On a lifting column in a press, a small energy chain brings lines to a moving bar. This piece holds the chain's fixed end.

Requirements, from the column's front face (x = 0, negative to the front) and its centre line (y = 0):

- Joined to the front face, which is 200 mm wide.
- The chain is 72 mm wide and centred on y = −192. It ends at x = −93, and its tongue reaches to x = −61. Two M5 screws stand at x = −71, y = −216 and −168.
- The column moves up and down past a fixed bracket that reaches to x = −55 between y = −145 and −170, and past a motor beyond y = −240.
- Chain and lines pull with up to 50 N.
- The other column needs it on the opposite side.
- Quantity: 12 a year.

The bracket stands between the column and the chain, so a straight arm would hit it. This one goes 103 mm forward first and then turns sideways. Its inner edge at x = −61 passes the bracket with 6 mm to spare, and its tip at y = −228 stays 12 mm from the motor.

A load of 50 N hardly stresses it. The 10 mm thickness gives the M5 screws a thread of two diameters, and gives the weld a stout edge. The root is 55 mm wide and lies 15 mm inside the column's edge, which leaves room for the weld.

It is laser-cut from S355, the same steel as the column that it is welded to. Both threads go right through the flat plate, so the arm can be turned over for the other column.

CAD program (build123d, mm):

```python
"""Chain arm. Holds the head chain's lower end on a middle column"""

from types import SimpleNamespace
from build123d import *

LEFT = (-1, 0, 0)
RIGHT = (1, 0, 0)
FRONT = (0, -1, 0)
BACK = (0, 1, 0)
UP = (0, 0, 1)
SIDES = (-1, 1)


def both(*sizes, about=0):
    return sorted(about + side * size for size in sizes for side in SIDES)


def grid(us, vs):
    return [(u, v) for u in us for v in vs]


def row(count, pitch, middle=0):
    return [middle + (k - (count - 1) / 2) * pitch for k in range(count)]


THICK = 20
LIGHT = 10
RECESS = 3
MID_X = 655
BAR_X = 480
BAR_Y = 850
CLAMP_RANGE = (-320, 380)  # positive closes the bars
OVERRUN = 10
GUIDE_45 = SimpleNamespace(w=45, h=38, pitch=105, screw=12, sunk=17, top=60, block_w=86, block_l=139, steel_l=97, gap=9.5, holes=60, tap=10, tap_depth=17)
GUIDE_35 = SimpleNamespace(w=34, h=29, pitch=80, screw=8, sunk=12, top=48, block_w=70, block_l=112, steel_l=80, gap=7.5, holes=50, tap=8, tap_depth=12)
CARRIAGE_T = 40
CARRIAGE_FRONT = -GUIDE_45.top - CARRIAGE_T
PRESS_W = 3370
MID_PLATE_T = 15
BUFFER_L = 50
MID_Y = 760
CLOSING_REACH = CLAMP_RANGE[1] + OVERRUN + BUFFER_L  # the inner buffers of two carriages meet over the middle of their beam
MID = SimpleNamespace(name="Middle ", beam=PRESS_W - 2 * MID_PLATE_T, y=MID_Y, half=MID_Y - CLOSING_REACH, z=(-205, 215), gear=(-205, -42), base=CARRIAGE_FRONT,
                      rail_y=62, blocks=(-75, 140), rail_z=-228, rail=670, column_half=100, column_z=(-228, 487), depth=102, front_t=THICK,
                      rack_z=-135, lift_z=160, bracket_z=(72, 248), bracket_screws=row(3, 48, 140), felt_side=-1, cylinder_z=-126, port=LEFT, elbow=FRONT)
COLUMN_GAP = GUIDE_35.top - RECESS
HEAD_CHAIN = SimpleNamespace(r=135, h=40, w=72, bend=-285, fixed=-185, moving=350, y=-102)
TONGUE_L = 32
TONGUE_HOLE = 22


def pose(origin, z_dir, x_dir=None):
    return Location(Plane(origin=origin, x_dir=x_dir or (BACK if z_dir[0] else RIGHT), z_dir=z_dir))


def spots(way, level, pattern=((0, 0),)):
    """Places on a face that looks along way; the pattern gives the other two coordinates."""
    axis = [abs(v) for v in way].index(1)
    return [pose((*spot[:axis], level, *spot[axis:]), way) for spot in pattern]


def outline(points, radius=0):
    with BuildSketch() as sketch:
        Polygon(*points, align=None)
        if radius:
            fillet(sketch.vertices(), radius)
    return sketch.sketch


def pad(axis, start, end, shape, radius=0, mode=Mode.ADD):
    """Extrudes a sketch, or an outline of points, from start to end along an axis."""
    plane, way = {"x": (Plane.YZ, RIGHT), "y": (Plane.XZ, BACK), "z": (Plane.XY, UP)}[axis]
    sketch = outline(shape, radius) if isinstance(shape, list) else shape
    extrude(Pos(Vector(way) * start) * (plane * sketch), amount=end - start, dir=way, mode=mode)


def drill(places, d, depth):
    with Locations(*places):
        Cylinder(d / 2, depth, align=(Align.CENTER, Align.CENTER, Align.MAX), mode=Mode.SUBTRACT)


def tongue_holes(chain, about=0):
    return both(min(chain.w // 3, 48), about=about)


end = BAR_X + HEAD_CHAIN.fixed - (MID_X + MID.base - COLUMN_GAP - MID.depth - MID.front_t)
y = MID.y - BAR_Y + HEAD_CHAIN.y
outer = y - HEAD_CHAIN.w / 2
with BuildPart() as part:
    pad("z", *both(LIGHT / 2), [(0, -30), (end - 10, -30), (end - 10, outer), (end + TONGUE_L, outer), (end + TONGUE_L, -85), (0, -85)])
    drill(spots(UP, LIGHT / 2, grid([end + TONGUE_HOLE], tongue_holes(HEAD_CHAIN, y))), 5, LIGHT)

result = part.part
```
